A hand-swung antechamber door turns about a horizontal pivot and must stay at any angle; with its beam level, its weight turns it with 13.2 N m. The brake is a pair of these parts, one on either face of the aluminium beam, pressed by springs with 3350 N. Each fills a 2 mm gap between the beam, 36 mm wide, and a stainless face that doesn't turn: a 40 mm shoulder on one side, a 36 mm cap on the other. A 19.95 mm journal passes through. The springs lose 5% of their force for each 0.1 mm of wear. One door opens into dry argon and the other into room air, and no oil or grease is allowed. With two doors to a machine, 48 are needed a year.

Left to rub on stainless steel without grease, the aluminium beam would gall. A dry liner has to part them and still give enough friction, and phenolic laminate does both. A flat ring is all it takes, cut from 2 mm sheet without a mould.

I use the full 36 mm that the beam and cap allow, because torque grows with radius. The 20.2 mm hole clears the journal. Friction then acts at a mean radius of 14.4 mm, and at a coefficient of 0.2 two rings give 2 x 0.2 x 3350 x 0.0144 = 19 N m. At 0.3 it is 29 N m. Even the low value exceeds the door's 13.2 N m by nearly half, which leaves a reserve for wear.

The pressure is 3350 N on 697 mm², or 4.8 MPa. That is low for the laminate, so the ring should thin slowly and the springs keep their force.

The part in build123d (millimetres):

```python
"""Friction washer."""

from build123d import *

FRICTION_T = 2
SWING_CAP_D = 36


def outline(points, plane=Plane.XY):
    """A closed sketch through (u, v), or (u, v, radius) for a round corner."""
    with BuildSketch(plane) as sketch:
        Polygon(*[p[:2] for p in points], align=None)
        for u, v, r in [p for p in points if len(p) == 3 and p[2]]:
            fillet(sketch.vertices().sort_by_distance((u, v, 0))[0], r)
    return sketch.sketch


def turn(profile, mode=Mode.ADD):
    """Revolves (radius, z) about z."""
    revolve(outline(profile, Plane.XZ), Axis.Z, mode=mode)


def annulus(outer, inner, z0, z1, mode=Mode.ADD):
    turn([(inner / 2, z0), (outer / 2, z0), (outer / 2, z1), (inner / 2, z1)], mode)


outer = SWING_CAP_D
inner = 20.2
high = FRICTION_T

with BuildPart() as ring:
    annulus(outer, inner, 0, high)

result = ring.part
```
